Two lapped steel levers of a hand-held nail nipper turn on this part, which also holds them together. Taking the lap plane as z = 0, the upper lever has a 4.20 mm bore and a 5.7 mm recess with its floor at z = 3.49, under a top face at 4.5. The lower lever has a 4.18 mm bore down to z = −1.9, then an M3.5 × 0.35 thread to its underside at −4.5, which is countersunk 0.4 mm deep. A hard cut loads the joint with 1.7 kN across the axis and about 0.6 kN along it; a proof squeeze doubles both. The joint must turn freely without shake, be adjustable at fitting, and never loosen in washing or 134 °C steam. Each tool has two, so 10,000 are made a year.

I let a plain shank carry the cross load and the thread only hold. The shank is 4.18 mm, running with 0.02 mm of play above and none below. At proof, 3.4 kN over 13.7 mm² is 250 MPa, which hardened 420 stainless takes.

The shank ends at z = −1.5, so 0.4 mm remains beneath it to take up wear. The fitter sets the play by turning the screw, then peens its end into the countersink, leaving a cap 0.4 mm proud. For that the thread and end stay soft, and only the head, shank and undercut are hardened.

A fully rounded undercut of 3 mm diameter separates shank and thread; 1.2 kN along it gives 170 MPa. The 5.5 mm head is domed 0.6 mm above the lever and slotted for a 0.8 mm screwdriver. The screw is turned from bar, and the shank ground.

The model, in CadQuery:

```python
"""Pivot screw. z is that of the levers."""

import math

import cadquery as cq

THICK = 9
SINK, CAP = 0.4, 0.4  # on the underside, rivets and screws are spread into a countersink and a cap
NECK_Z = THICK / 2 - SINK
RUN = 0.02  # play of the ground pivots
LAP_Z = 0  # the ground laps bear on each other here
HEAD_D = 5.5
HEAD_H = 1
DOME = 0.6
PIVOT_D, PILOT = 4.2, 1.5  # the shank sits so deep in the lower lap, without play, and keeps shear and bending off the thread
THREAD = 3.5
UNDERCUT_D, UNDERCUT_R = 3, 0.5  # fully rounded, behind the thread
DRIVER_W, DRIVER_DEPTH = 0.8, 1.1  # slot for a 0.8 screwdriver to ISO 2380
HEAD_Z, SHANK_Z, SHANK_D = THICK / 2 - HEAD_H, LAP_Z - PILOT, PIVOT_D - RUN


def cap_radius(d, height):
    """Radius of the sphere of a cap."""
    return ((d / 2) ** 2 + height**2) / (2 * height)


def spread_end(d):
    """The lower end of a pin or screw, as it is set."""
    return (
        cq.Workplane("XZ")
        .moveTo(0, -NECK_Z)
        .lineTo(d / 2, -NECK_Z)
        .lineTo(d / 2 + SINK, -THICK / 2)
        .radiusArc((0, -THICK / 2 - CAP), cap_radius(d + 2 * SINK, CAP))
        .close()
        .revolve(360, (0, 0, 0), (0, 1, 0))
    )


r, lead, top = SHANK_D / 2, UNDERCUT_D / 2 + UNDERCUT_R, THICK / 2 + DOME
undercut_z = SHANK_Z - UNDERCUT_R
undercut_h = math.sqrt(UNDERCUT_R**2 - (lead - THREAD / 2) ** 2)  # half its width at the thread's surface

screw = (
    cq.Workplane("XZ")
    .moveTo(0, top)
    .radiusArc((HEAD_D / 2, THICK / 2), cap_radius(HEAD_D, DOME))
    .lineTo(HEAD_D / 2, HEAD_Z)
    .lineTo(r, HEAD_Z)
    .lineTo(r, SHANK_Z + r - lead)
    .lineTo(lead, SHANK_Z)
    .lineTo(THREAD / 2, SHANK_Z)
    .lineTo(THREAD / 2, undercut_z + undercut_h)
    .threePointArc((UNDERCUT_D / 2, undercut_z), (THREAD / 2, undercut_z - undercut_h))
    .lineTo(THREAD / 2, -NECK_Z)
    .lineTo(0, -NECK_Z)
    .close()
    .revolve(360, (0, 0, 0), (0, 1, 0))
    .union(spread_end(THREAD))
    .cut(cq.Workplane("XY", origin=(0, 0, top)).box(2 * HEAD_D, DRIVER_W, 2 * DRIVER_DEPTH))
)

result = screw
```
